- The front of a cabin floor reaches into a submersible's hemispherical bow, beyond the last frame. Two supports hold it up there.
- Datum: the hemisphere's centre. The head is of alloy steel 42CrMo4, and its inside radius is 1,018 mm.
- The floor's underside is level, 610 mm below the centre.
- Each support stands in a vertical plane through the centre, 35° to either side of dead ahead. The floor covers radii up to about 650 mm there.
- The head shrinks a few millimetres at depth, so the floor must be free to slide.
- Load: one person, 1,000 N, on either support.
- Need: 2 a year. Dry cabin.

A post standing on the curved head is the shortest way to the floor. I make it a flat upright plate of 10 mm S355, laser cut and welded to the head. The floor only rests on its top edge, so nothing ties the two together when the head shrinks.

It stands between radii 520 and 600, inside the floor's edge. Its plane passes through the hemisphere's centre, so the foot is a simple arc, cut just under the head's radius to seat for welding. The plate is 265 mm high on its inner side and 212 on its outer.

One person puts 1,000 / (80 × 10) = 1.3 MPa into it. Strength doesn't set the thickness. Both supports are the same piece.

The weld needs more care than the plate. 42CrMo4 hardens and can crack beside a cold weld, and this head holds out the sea. So it is preheated to 250 to 300 °C, welded with low-hydrogen filler, and stress relieved afterwards below its tempering temperature.

The part in CadQuery (millimetres):

```python
"""Floor knee. The hemisphere's centre lies on the z axis, 1,800 mm above the origin."""

import math
import cadquery as cq

AXIS = 1800  # height of the hemisphere's centre
HULL_R = 1050
HEAD_WALL = 32
FLOOR_Z = 1200
FLOOR_T = 10
KNEE_RS = (520, 600)
BAND = 2  # doubly curved skins are faired in bands of so many degrees
DECK_T = 10


def cos(degrees):
    return math.cos(math.radians(degrees))


BEARER_TOP = FLOOR_Z - FLOOR_T
KNEE_R = (HULL_R - HEAD_WALL) * cos(BAND / 2) - 0.05


def on_hull(r):
    """The point (r, z) where the knee meets the hull."""
    return r, AXIS - math.sqrt(KNEE_R**2 - r**2)


def make_floor_knee():
    inner, outer = KNEE_RS
    return (
        cq.Workplane("XZ")
        .moveTo(inner, BEARER_TOP)
        .lineTo(*on_hull(inner))
        .threePointArc(on_hull((inner + outer) / 2), on_hull(outer))
        .lineTo(outer, BEARER_TOP)
        .close()
        .extrude(DECK_T / 2, both=True)
    )


result = make_floor_knee()
```
